Inside the sealed can of a magnetic coupling turns a hub with twelve magnets glued on. Solvent vapour would attack magnets and glue, so they must be shut in gas-tight. Design the shell that does it.

Along the axis, from the pump cover's face: the magnets lie from 24 to 84 mm, with their crowns on Ø86. On either side the hub has a cheek of Ø86.32, in ferritic stainless steel, from 20 to 24 and from 84 to 88. Around it all stands the can, with a Ø90 bore, which must not be touched.

The hub turns at 2,900 rpm on the mains, and at up to 3,600 on a converter, in step with a second row of magnets outside the can. Each inner magnet weighs 71 g, centred at a radius of 39 mm; if its glue fails, your piece has to hold it. In an accident the can fills with gas at 16 bar. The magnetic pull must not be weakened. 300 a year.

The shell lies in the magnets' gap, so it must be thin and non-magnetic. Austenitic 316L is both, resists solvents and welds well to the cheeks. As it turns in step with both magnet rows, no eddy currents heat it.

It is a plain tube, Ø88 outside and Ø86.4 inside, so 0.8 mm thick. That leaves 1 mm to the can and 0.2 to the magnets. At 68 mm it spans both cheeks to their outer edges, where a laser weld runs round each end.

If all the glue let go at 3,600 rpm, each magnet would press outward with 0.071 × 0.039 × 377² = 394 N. Spread round the shell, that is 0.29 MPa, or about 16 MPa of hoop stress. Gas at 16 bar squeezes it with 1.6 × 44 / 0.8 = 88 MPa, which 316L bears.

So thin a wall would give way in a chuck. It is turned inside and out on the end of a thick tube and parted off last.

The part in CadQuery (millimetres):

```python
"""Magnet sheath. Welded to both of the hub's cheeks, it shuts the inner magnets in gas-tight."""

import cadquery as cq

MAGNET_L = 60
MAGNET_AT = 24
CHEEK = 4
SHEATH_D = 88
SHEATH_BORE = 86.4

MAGNET_END = MAGNET_AT + MAGNET_L

result = (
    cq.Workplane("XY", origin=(0, 0, MAGNET_AT - CHEEK))
    .circle(SHEATH_D / 2)
    .circle(SHEATH_BORE / 2)
    .extrude(MAGNET_END - MAGNET_AT + 2 * CHEEK)
)
```
